At the top of a wrapping robot's mast a lift chain of 12.7 mm pitch turns round an idler, which must move up and down to tighten it. The idler runs on an M12 bolt, and its middle stands 25 mm off the column's flat side; its sleeve reaches 10 mm from there toward the column. Two M8 threads in the column are 60 and 86 mm below the idler; their screws have washers of 21 x 4 mm under the heads. A head plate lies 82 mm above the idler, and an M8 bolt hangs from it, 7.5 mm off the column's side and in line with the idler. The chain pulls the idler down with up to 5.2 kN. When the chain has worn, two pitches are taken out, which lowers the idler by 12.7 mm. One per robot, 200 a year.

The part is a sliding plate between column and idler, and the sleeve leaves 15 mm for it. It is laser-cut from S235, 42 x 156 mm, tapped and zinc plated.

The hanging M8 bolt enters a tapped hole in the plate's top end, 26 mm deep, and carries the chain's pull; in 15 mm of thickness 3.5 mm is left on each side of it. The two clamp screws pass one long slot, 11 mm wide and 53 mm long, which allows 9.5 mm up and 9.5 mm down. That is 19 mm in all, more than the 12.7 mm that two pitches need.

The pull acts 17.5 mm off the plate's middle, so it bends the plate with 91 N m. Across the idler's hole 30 x 15 mm of steel is left, at 81 MPa. The M12 hole is tapped, because there is no room for a nut against the column.

The part in FreeCAD (millimetres):

```python
"""Tension plate. The idler's axis passes through the origin; y runs up the mast, and z from the column's side outward."""

import math
import FreeCAD as App
import Part
from FreeCAD import Vector

RIGHT = Vector(0, -1, 0)
PITCH = {3: 0.5, 4: 0.7, 5: 0.8, 6: 1, 8: 1.25, 10: 1.5, 12: 1.75}  # ISO metric coarse
CLEAR = {3: 3.4, 4: 4.5, 5: 5.5, 6: 6.6, 8: 9, 10: 11, 12: 13.5}  # ISO 273 medium


def tan(angle):
    return math.tan(math.radians(angle))


TENSION_T, TENSION_W, TENSION_Z, TENSION_CLAMPS, TENSION_PLAY = 15, 42, (-112, 44), (-60, -86), 8  # from the idler


def slot(r, low, high, length):
    """An upright slot along y, between end centres low and high."""
    wire = Part.Wire([
        Part.LineSegment(Vector(r, low, 0), Vector(r, high, 0)).toShape(),
        Part.Arc(Vector(r, high, 0), Vector(0, high + r, 0), Vector(-r, high, 0)).toShape(),
        Part.LineSegment(Vector(-r, high, 0), Vector(-r, low, 0)).toShape(),
        Part.Arc(Vector(-r, low, 0), Vector(0, low - r, 0), Vector(r, low, 0)).toShape(),
    ])
    return Part.Face(wire).extrude(Vector(0, 0, length))


def tap(d, spot, way, depth):
    """Blind tapped hole: the core is drilled three pitches deeper than the thread."""
    core, floor = (d - PITCH[d]) / 2, depth + 3 * PITCH[d]
    thread = Part.makeCylinder(d / 2, depth, spot, way)
    drilled = Part.makeCylinder(core, floor, spot, way)
    tip = Part.makeCone(core, 0, core / tan(59), spot + way * floor, way)
    return thread.multiFuse([drilled, tip])


plate = Part.makeBox(TENSION_W, TENSION_Z[1] - TENSION_Z[0], TENSION_T, Vector(-TENSION_W / 2, TENSION_Z[0], 0))
plate = plate.makeFillet(6, [e for e in plate.Edges if e.BoundBox.ZLength > TENSION_T / 2])
plate = plate.cut(slot(CLEAR[10] / 2, TENSION_CLAMPS[1] - TENSION_PLAY, TENSION_CLAMPS[0] + TENSION_PLAY, TENSION_T))
plate = plate.cut(Part.makeCylinder(12 / 2, TENSION_T))
plate = plate.cut(tap(8, Vector(0, TENSION_Z[1], TENSION_T / 2), RIGHT, 26))

result = plate.removeSplitter()
Part.show(result)
```
